A keyboard tray hangs in front of a monitor's upright pole, and one short arm has to join them. The pole is 30 mm square steel tube; 90 mm in front of its face begins the tray's cross bearer, also 30 mm square steel tube, which lies level and at right angles to the arm. The tray reaches 450 mm to one side of the arm and 207 mm in front of the pole. Somebody will lean a hand on its far corner: count on 100 N there. Both of the arm's joints are permanent, and the stand is coated afterwards. 30 a year are needed.

Pole and bearer are 30 mm square steel tube, so the arm is too, in S235 with a 2 mm wall. Equal faces give straight weld seams, and a square saw cut at 90 mm is all the fitting it needs.

The far corner twists the arm more than it bends it. The torque is 100 × 450 = 45 N m; in a closed tube that makes 45,000 / (2 × 28² × 2) = 14 MPa of shear. Bending at the pole is 100 × 207 = 21 N m, or 11 MPa with a section modulus of about 1,860 mm³. A flat bar would be easier to weld, but it would twist far more under the same hand.

Both ends are closed by welding, so a 3.5 mm hole at mid-length lets the hot air out. It is in the underside, where nobody sees it.

The model, in CadQuery:

```python
"""Tray stub, drawn on end: z = 0 is the pole's face, z runs forward to the bearer, and y points up once it is fitted."""

import cadquery as cq

POLE = 30
BEARER_V = -120


def tube(width, height, wall, radius, length):
    """Rectangular steel tube along z."""
    outer = cq.Workplane("XY").rect(width, height).extrude(length).edges("|Z").fillet(radius)
    bore = (
        cq.Workplane("XY")
        .rect(width - 2 * wall, height - 2 * wall)
        .extrude(length)
        .edges("|Z")
        .fillet(radius - wall)
    )
    return outer.cut(bore)


LIGHT_WALL, LIGHT_R = 2, 3
STUB_L = -BEARER_V - POLE
width = POLE
height = POLE
length = STUB_L

hole = cq.Workplane("XZ", origin=(0, 0, length / 2)).circle(3.5 / 2).extrude(height)

result = tube(width, height, LIGHT_WALL, LIGHT_R, length).cut(hole)
```
